A swivelling exhaust elbow at 680 °C must be carried by a bearing sleeve that should stay near 300 °C. The hub joins them and seals on the engine's fixed tailpipe.

Datum: the hub's seat on the sleeve, on the swivel axis; outboard positive.
- Sleeve: bore 84.4 mm; seven M3 screws on a 77 mm circle, the first opposite the elbow's outlet; a 3 mm dowel on the outlet side passes through it with clearance.
- Lever: turns the nozzle; a 3 mm plate inboard of the sleeve, from −4.6 to −1.6 mm. The same screws clamp it, and the dowel sets its angle. Its outboard face, round a 66 mm bore, stops the packing's inboard end.
- Elbow: inlet 72 mm outside, 1 mm wall, its end at 19.9 mm; 304, TIG-welded to the hub. A notch 2.2 mm wide and 3.5 mm deep on the outlet side sets its angle.
- Tailpipe: 58 mm outside, ending at 20.4 mm; it must never touch.
- Packing: ceramic-fibre ring 57 × 71 × 20 mm, from −1.6 to 18.4 mm, to be squeezed by a seventh.
- Load: 173 N across the axis, acting at 71 mm; 149 N outboard.
- 100 a year.

Heat sets the shape, not strength. Between a cool foot and a hot socket I put a neck with a 0.8 mm wall, 14.4 mm long. With an estimated 610 °C at the socket and 300 °C at the foot, it passes about 20 W/mK × 178 mm² × 310 K / 14.4 mm = 77 W. Bending at its root is 173 × 67 = 11.6 N m, or 3.7 MPa; the end load adds 0.8 MPa.

The hub is turned from hollow 304 bar in two chuckings, with the thin neck last. The foot is 84 mm across and 4 mm thick, leaving 0.4 mm to grow inside the sleeve. It has seven M3 threads and a reamed dowel hole.

The neck's 70 mm bore is also the packing's housing: 6 mm of room for a 7 mm ring wall. A lip with a 63 mm throat holds the packing and clears the tailpipe by 2.5 mm. Beyond it a 72.6 mm socket, 4.5 mm deep, takes the elbow, with a reamed 2 mm hole for the pin that fits its notch.

CAD program (CadQuery, mm):

```python
"""Nozzle hub. Its long thin neck is the heat break between elbow and bearing, and holds the packing that seals it on the tailpipe"""

import cadquery as cq

TAILPIPE_D = 58
JET_GAP = 2.5
THROAT_D = TAILPIPE_D + 2 * JET_GAP
LEVER_AT = 293
LEVER_T = 3
NIP = 0.1
SLEEVE_AT, SLEEVE_FLANGE = LEVER_AT + LEVER_T + NIP, 1.5
HUB_AT, HUB_FOOT_D, HUB_FOOT_T, HUB_WALL = SLEEVE_AT + SLEEVE_FLANGE, 84, 4, 0.8
HUB_SCREWS, HUB_PCD, DOWEL, KEY_PIN = 7, 77, (3, 8), (2, 4)
PACKING_D = 70
PACKING_L = 20
HUB_LIP_T = 1.5
ELBOW_AT = LEVER_AT + LEVER_T + PACKING_L + HUB_LIP_T
SOCKET_L = 4.5
COLLAR_D = 76
KEY_AT = 2
ELBOW_IN = 72

HUB_DOWEL = (0, -HUB_PCD / 2)  # between two screws, on the outlet's side
HUB_SOCKET, HUB_NECK_R, SOCKET_R = ELBOW_AT - HUB_AT, PACKING_D / 2 + HUB_WALL, ELBOW_IN / 2 + 0.3
HUB_LIP, HUB_L = HUB_SOCKET - HUB_LIP_T, HUB_SOCKET + SOCKET_L
HUB_FOOT = [(HUB_FOOT_D / 2 - 0.3, 0), (HUB_FOOT_D / 2, 0.3), (HUB_FOOT_D / 2, HUB_FOOT_T)]
HUB_NECK = [(HUB_NECK_R, HUB_FOOT_T), (HUB_NECK_R, HUB_LIP), (COLLAR_D / 2, HUB_LIP), (COLLAR_D / 2, HUB_L)]
HUB_MOUTH = [(SOCKET_R + 0.5, HUB_L), (SOCKET_R, HUB_L - 0.5), (SOCKET_R, HUB_SOCKET), (THROAT_D / 2, HUB_SOCKET)]
HUB_GLAND = [(THROAT_D / 2, HUB_LIP), (PACKING_D / 2, HUB_LIP), (PACKING_D / 2, 0.5), (PACKING_D / 2 + 0.5, 0)]

hub = (
    cq.Workplane("XZ")
    .polyline(HUB_FOOT + HUB_NECK + HUB_MOUTH + HUB_GLAND)
    .close()
    .revolve(360, (0, 0), (0, 1))
)
screws = cq.Workplane("XY").polarArray(HUB_PCD / 2, 90, 360, HUB_SCREWS).circle(3 / 2).extrude(HUB_FOOT_T)
dowel = cq.Workplane("XY").pushPoints([HUB_DOWEL]).circle(DOWEL[0] / 2).extrude(HUB_FOOT_T)  # reamed
key_pin = (
    cq.Workplane("XZ", origin=(0, -COLLAR_D / 2, HUB_SOCKET + KEY_AT))
    .circle(KEY_PIN[0] / 2)
    .extrude(3, both=True)
)  # reamed

result = hub.cut(screws).cut(dowel).cut(key_pin)
```
